- Purpose: backs a plastic slide block that hooks round the edge of a vertical guide bar, and holds it to a carriage.
- Slide block: 52 wide, 250 high, flat at the back. Measure from its inner edge and mid-height.
- Four M8 screws come through it from the front, 35 mm from the inner edge at heights ±82 and ±110. They project 8 mm.
- The block's rear lip is 5.8 mm thick and bears on the bar over the first 17 mm from the inner edge.
- Load: up to 1.2 kN pushing rearward on either half of the height, centred 8.5 mm from the inner edge.
- A column stands 3 mm inboard of the inner edge; beside it, the space behind the screws is open.
- Needed: 120 a year, for a dry indoor machine.

A spanner would fit behind, as the screws stand 38 mm from the column's side, but threads in this plate save four loose nuts and let the screws be tightened from the front alone. The plate must also stop the plastic lip from bending. A flat S235 strip does both.

At 8 mm thick it takes the full projection of the screws. The lip's load acts 26.5 mm from the screw line. On one half of the height, less its two holes, the stress is 1,200 x 26.5 / (109 x 8² / 6) = 27 MPa. The plate pivots on its outer edge, 17 mm beyond the screws, which pulls each screw with about 1.5 kN.

The outline repeats the block's 52 x 250, so the whole lip is backed and the 3 mm gap to the column stays. The four holes are symmetrical about mid-height, so either end can be up.

It is laser-cut, tapped, tumbled and blackened.

The model, in CadQuery:

```python
"""Gib keeper."""

import cadquery as cq


def grid(xs, ys):
    return [(x, y) for x in xs for y in ys]


GIB_Y = 43
KEEPER_T = 8
CARRIAGE_W = 190
CARRIAGE_H = 250
GIB_W, GIB_BOLT_Y, GIB_BOLTS = CARRIAGE_W / 2 - GIB_Y, 78, (-110, -82, 82, 110)


keeper = (
    cq.Workplane("XY")
    .box(GIB_W, CARRIAGE_H, KEEPER_T, centered=(False, True, False))
    .edges("|Z")
    .fillet(4)
    .faces(">Z")
    .workplane(origin=(0, 0, KEEPER_T))
    .pushPoints(grid([GIB_BOLT_Y - GIB_Y], GIB_BOLTS))
    .hole(8)
)

result = keeper
```
